- Fixed strut of a gas-and-oil seatpost cartridge: it carries the rider from a piston down to a foot. Datum: the foot's upper face.
- Foot: tapped M7 × 0.75, 9 mm deep, takes the thrust on its upper face.
- Piston: its thrust shoulder lies 207.5 mm above the datum. Below the shoulder is an 8.1 mm pilot, 4 mm deep, sealed by an 8 × 1 O-ring. Above it is an M7 × 0.75 thread, 9.3 mm long, then a 5.5 mm pocket from 10.5 mm above the shoulder, where a stem seal must be held in.
- A bush and lip seal for an 8 mm rod slide along it for 170 mm; they go on from the piston end.
- A loose 3 mm push rod must run through the middle.
- 1150 N of thrust; oil inside the cartridge, damp air below.
- 20,000 a year.

The sliding seal decides the surface: ground and hard chromed. I use thick-walled 42CrMo4 tube, 7.95 mm outside before chroming, with a 3.2 mm bore for the push rod.

Stress is low. Even if the 6 mm thread reliefs carried all the thrust, 1150 N on 20 mm² is 57 MPa. As a strut pinned at foot and piston, the rod buckles only at about 9 kN.

Both ends step down to M7 × 0.75, so the threads lie below the sealing diameter and the bush and lip seal slide on without being cut. The steps form shoulders 207.5 mm apart, which take the thrust directly and set the piston's height. A small taper at the upper shoulder leads the rod through the O-ring.

Beyond the upper thread, a 5.4 mm nose enters the stem seal's pocket by 0.3 mm and closes it, which saves a separate retainer.

The part in FreeCAD (millimetres):

```python
"""Piston rod. It lies along x, piston end toward +x; x = 0 is its lower end, 8.7 mm below the datum, the foot's upper face."""

import FreeCAD as App
import Part
from FreeCAD import Vector

TRAVEL = 170
BODY_L = 35
BUMPER_T = 3
TOP_OUT_L = 10
SEAL_HEAD_L = 18.5
RETAINER_SPIGOT = 2
ROD_D, ROD_BORE, ROD_THREAD, ROD_NOSE, RELIEF_W = 8, 3.2, 7, 10.8, 1.2  # M7 x 0.75
FOOT_L = 9
ROD_SHOULDER = 4
STEM_GLAND = 5.5
SEAL_HEAD_AT = BODY_L + BUMPER_T + TRAVEL
INNER_AT = SEAL_HEAD_AT + SEAL_HEAD_L
PISTON_AT = INNER_AT + RETAINER_SPIGOT + TOP_OUT_L
FOOT_AT = BODY_L - FOOT_L
ROD_AT = FOOT_AT + 0.3
ROD_L = PISTON_AT + ROD_SHOULDER + ROD_NOSE - ROD_AT


def groove(x, width, d, root):
    """Profile points of a square groove centred on x."""
    return [(x - width / 2, d), (x - width / 2, root), (x + width / 2, root), (x + width / 2, d)]


ROD_FIT, ROD_SEAT, ROD_TOP = ROD_D - 0.05, BODY_L - ROD_AT, ROD_L - ROD_NOSE
ROD_FOOT_OUT = [(0, ROD_THREAD - 1), (0.5, ROD_THREAD), *groove(ROD_SEAT - RELIEF_W / 2, RELIEF_W, ROD_THREAD, ROD_THREAD - 1)[:3], (ROD_SEAT, ROD_FIT)]
ROD_TOP_OUT = [(ROD_TOP - 0.8, ROD_FIT), (ROD_TOP, ROD_FIT - 0.4), *groove(ROD_TOP + RELIEF_W / 2, RELIEF_W, ROD_THREAD, ROD_THREAD - 1)[1:],
               (ROD_L - 2.6, ROD_THREAD), (ROD_L - 1.8, STEM_GLAND - 0.1), (ROD_L, STEM_GLAND - 0.1)]
outside = ROD_FOOT_OUT + ROD_TOP_OUT

points = [Vector(x, d / 2, 0) for x, d in [(0, ROD_BORE), *outside, (ROD_L, ROD_BORE)]]
profile = Part.Face(Part.makePolygon(points + points[:1]))

result = profile.revolve(Vector(0, 0, 0), Vector(1, 0, 0), 360)
Part.show(result)
```
